Behind the nose of a cleaning robot sit a depth camera and two ultrasonic sensors. This cover closes the body there and gives them a clear view. Datum: floor on the centre line; y forward from the front face of a steel wall.

- Two 5.5 mm tapping screws come from behind through that wall, x ±98, z 700
- Fills an opening in the painted front shell: from z 646 up, about 210 wide at z 673, 257 at z 746 and 328 at z 780, where it meets a collar
- Dark pane 71 x 39 x 2, glued in at z 679, y 67.5, facing 14° upward
- Ultrasonic sensors at x ±67, z 685, glued in from behind: noses 10.6 x 14.6, shoulders at y 50; their beams widen forward
- A camera block, 142 wide with its lower edge at z 752, stands in the top edge
- The shell is pulled off forward past it
- Splashes, wiping; 3,000 a year

Pane, sensors and screws all face fore and aft, so every feature can be drawn in one direction. One PC-ABS moulding with 3 mm walls, 2.5 mm behind the pane, holds them without slides in the mould.

The band lies 2 mm below the shell's surface with a 0.6 mm seam, so the shell clears it when pulled forward. Two cored bosses reach back to the steel wall and take the screws.

The pane sits in a recess on a 4 mm ledge, with 1.5 mm at its sides and about 2 mm above and below for glue. Each ultrasonic nose fits an 11 × 15 mm opening. In front of that a funnel widens to about 30 mm at the surface, since a straight hole would cut off the beam.

The top edge is open for 144 mm, 1 mm more than the camera block on each side. Round it lies a 21 mm deep hollow with a plinth left standing in the middle. The body that cuts it reaches back to y -36, behind the hollow's floor everywhere, so the 3 mm wall closes in the two upper corners too. Cut off at y -16, the hollow would fall short of its full depth there: its wall would thin from x ±126 and be missing from x ±131 to ±134, over the top 7 mm.

The part in build123d (millimetres):

```python
"""Sensor band. Here y runs to the rear, and the steel wall's front face lies at y = -246; x and z are as in the brief."""

import math
from functools import cache
from build123d import *

SUB = Mode.SUBTRACT
SIDES = (1, -1)
UP = (0, 0, 1)
RIGHT = (1, 0, 0)
REAR = (0, 1, 0)
FAR = 600
T5 = 4.76
PILOT, WIDE_PILOT = 3.4, 4.4  # for 4.2 and 5.5 screws in plastic
WIDEST_Y = 20
HEAD_TILT = 22
HULL = [(100, 0, 296, -382, 335, 2.9, 4.5), (250, 1, 293, -376, 335, 2.85, 4.5), (400, 4, 288, -368, 333, 2.75, 4.4), (560, 10, 281, -354, 326, 2.6, 4.2),
        (720, 16, 267, -333, 313, 2.35, 3.7), (873, HEAD_TILT, 247, -300, 295, 2.15, 3), (950, 25, 235, -280, 284, 2.1, 2.7)]
HEAD = Plane((0, 0, 881.6), RIGHT, (0, -math.sin(math.radians(HEAD_TILT)), math.cos(math.radians(HEAD_TILT))))
SHELL_TOP = -8.5  # in HEAD
WALL = 3
SMALL_WALL = 2.5
GAP = 0.6
BAND = [(0, 646), (12, 646), (98, 650, 34), (126, 746, 50), (170, 785), (170, 900), (0, 900)]
BAND_SINK = 2
SCOOP_SINK = 23
PLINTH_SINK = 15
SCOOP = [(0, 705), (88, 712, 45), (137, 766), (137, 900), (0, 900)]
PLINTH_HALF, PLINTH_TOP = 74, 751
WINDOW_Z, WINDOW_W, WINDOW_H = 679, 74, 42
WINDOW_FACE = Plane((0, -313.5, WINDOW_Z), RIGHT, (0, -4, 1))
WINDOW_LEDGE = 4
SONAR_X, SONAR_Z, SONAR_Y = 67, 685, -299
BULKHEAD_FRONT = -246
BULKHEAD_Y = BULKHEAD_FRONT + T5


def both(half):
    """A whole outline from the half at u >= 0."""
    return [*half, *((-c[0], *c[1:]) for c in reversed(half) if c[0])]


def oblong(u, v, width, height, radius=0):
    return [(u + a * width / 2, v + b * height / 2, radius) for a, b in ((-1, -1), (1, -1), (1, 1), (-1, 1))]


def outline(corners, inset=0):
    """A closed wire of lines and arcs through the corners, moved in by inset."""
    points = [Vector(c[0], c[1]) for c in corners]
    hand = math.copysign(1, sum(a.cross(b).Z for a, b in zip(points, points[1:] + points[:1])))
    turns = []
    for k, corner in enumerate(corners):
        u, v = (points[k] - points[k - 1]).normalized(), (points[(k + 1) % len(points)] - points[k]).normalized()
        angle = math.atan2(u.cross(v).Z, u.dot(v))
        if abs(angle) > 1e-6:
            at = points[k] + Vector(UP).cross(u + v) * (hand * inset / (1 + u.dot(v)))
            radius = max(corner[2] - inset * hand * math.copysign(1, angle), 0.5) if corner[2:] and corner[2] else 0
            reach = radius * math.tan(abs(angle) / 2)
            turns.append((at - u * reach, u, at + v * reach))
    edges = []
    for (start, way, end), following in zip(turns, turns[1:] + turns[:1]):
        if (end - start).length > 1e-6:
            edges.append(Edge.make_tangent_arc(start, way, end))
        if (following[0] - end).length > 1e-6:
            edges.append(Edge.make_line(end, following[0]))
    return Wire(edges)


def profile(corners, inset=0):
    face = Face(outline(corners, inset))
    return face if face.normal_at().Z > 0 else -face


def across(axis, at):
    """The plane square to "x", "y" or "z" at that coordinate, or a given plane moved along its normal."""
    return axis.offset(at) if isinstance(axis, Plane) else {"x": Plane.YZ.offset(at), "y": Plane.XZ.offset(-at), "z": Plane.XY.offset(at)}[axis]


def prism(axis, corners, start, end, inset=0):
    a, b = across(axis, start), across(axis, end)
    return Solid.extrude(a * profile(corners, inset), b.origin - a.origin)


def drafted(axis, corners, *levels):
    """An outline carried through levels (coordinate, inset)."""
    return Solid.make_loft([across(axis, at) * outline(corners, inset) for at, inset in levels], ruled=True)


def half_space(plane):
    return prism(plane, oblong(0, 0, 4 * FAR, 4 * FAR), 0, 2 * FAR)


def peg(place, d, start, end, draft=0):
    """A round body on the z axis of a place, d across at start, widening toward end by the draft."""
    grown = d / 2 + abs(end - start) * math.tan(math.radians(draft))
    plane = Plane((0, 0, start), z_dir=(0, 0, end - start))
    return place * (Solid.make_cone(d / 2, grown, abs(end - start), plane) if draft else Solid.make_cylinder(d / 2, abs(end - start), plane))


def seat(x, y, z, way):
    """Where a screw's head bears; way points out of the head."""
    return Location(Plane((x, y, z), x_dir=REAR if way[0] else RIGHT, z_dir=way))


def oval(half, front, rear, mid, n_front, n_rear=None, inset=0, seam=90):
    """Points round a full oval, from the angle seam on, moved in by inset."""
    points = []
    for k in range(48):
        c, s = math.cos(t := math.radians(seam + 7.5 * k)), math.sin(t)
        n, reach = (n_rear or n_front, rear - mid) if s > 0 else (n_front, mid - front)
        r = (abs(c) ** n + abs(s) ** n) ** (-1 / n)
        normal = Vector(math.copysign(abs(c) ** (n - 1), c) / half, math.copysign(abs(s) ** (n - 1), s) / reach).normalized()
        points.append(Vector(half * r * c, mid + reach * r * s) - normal * inset)
    return points


def tilted_ring(points, z, tilt):
    slope = math.tan(math.radians(tilt))
    return Wire([Edge.make_spline([Vector(p.X, p.Y, z + p.Y * slope) for p in points], periodic=True, parameters=list(range(len(points) + 1)))])


BAND_SEATS = [seat(s * 98, BULKHEAD_Y, 700, REAR) for s in SIDES]


@cache
def hull(inset=0, seam=90):
    """The body's skin, or a surface that far inside it."""
    return Solid.make_loft([tilted_ring(oval(half, front, rear, WIDEST_Y, n, m, inset, seam), z, tilt) for z, tilt, half, front, rear, n, m in HULL])


def bosses(seats, grip, pilot=PILOT, reach=55):
    """Screw bosses that begin a grip beyond the seats, cored right through."""
    return [peg(place, 2.5 * pilot, -grip, -grip - reach, 0.5) - peg(place, pilot - reach * 0.02, -grip - reach, 1 - grip, 0.6) for place in seats]


def scoop(wall):
    """The hollow in front of the camera block, with the plinth left standing."""
    with BuildPart() as hollow:
        add(drafted("y", both(SCOOP), (-210, 3 - wall), (-330, -3 - wall)))  # from behind the floor, which lies furthest back in the upper corners
        add(hull(SCOOP_SINK + wall), mode=SUB)
        add(drafted("y", oblong(0, 750, 2 * PLINTH_HALF, 200), (-240, wall - 2), (-300, wall + 2)) & hull(PLINTH_SINK + wall), mode=SUB)
    return hollow.part


def sonar_funnels(wall):
    return [Solid.make_loft([across("y", SONAR_Y + wall) * outline(oblong(s * SONAR_X, SONAR_Z, 16, 20, 2), -wall / 2),
                             across("y", SONAR_Y - 22) * outline(oblong(s * (SONAR_X + 4), SONAR_Z, 48, 48, 3), -wall)], ruled=True) for s in SIDES]


def window_seat(wall):
    return drafted("y", oblong(0, WINDOW_Z, WINDOW_W, WINDOW_H, 6), (-300, 0.3 - wall), (-330, -0.3 - wall)) & half_space(WINDOW_FACE.offset(-wall))


@cache
def sensor_band_forms():
    above = half_space(HEAD.offset(SHELL_TOP))
    with BuildPart() as outer:
        add(hull(BAND_SINK))
        add(prism("y", both(BAND), -FAR, -150, GAP), mode=Mode.INTERSECT)
        add([above, scoop(0), window_seat(0), *sonar_funnels(0)], mode=SUB)
        add(prism("y", oblong(0, PLINTH_TOP + 50, 2 * PLINTH_HALF - 4, 100), -FAR, -150), mode=SUB)
        add(prism("y", oblong(0, WINDOW_Z, WINDOW_W, WINDOW_H, 6), -FAR, -250, WINDOW_LEDGE), mode=SUB)
        add([prism("y", oblong(s * SONAR_X, SONAR_Z, 11, 15, 1), -FAR, -250) for s in SIDES], mode=SUB)
    with BuildPart() as room:
        add(hull(BAND_SINK + WALL))
        add([above, scoop(WALL), window_seat(SMALL_WALL), *sonar_funnels(WALL)], mode=SUB)
        add(bosses(BAND_SEATS, T5, WIDE_PILOT), mode=SUB)
    return outer.part, room.part


forms = sensor_band_forms()

outer, room = forms
with BuildPart() as piece:
    add(outer)
    add(room, mode=SUB)

result = piece.part
```
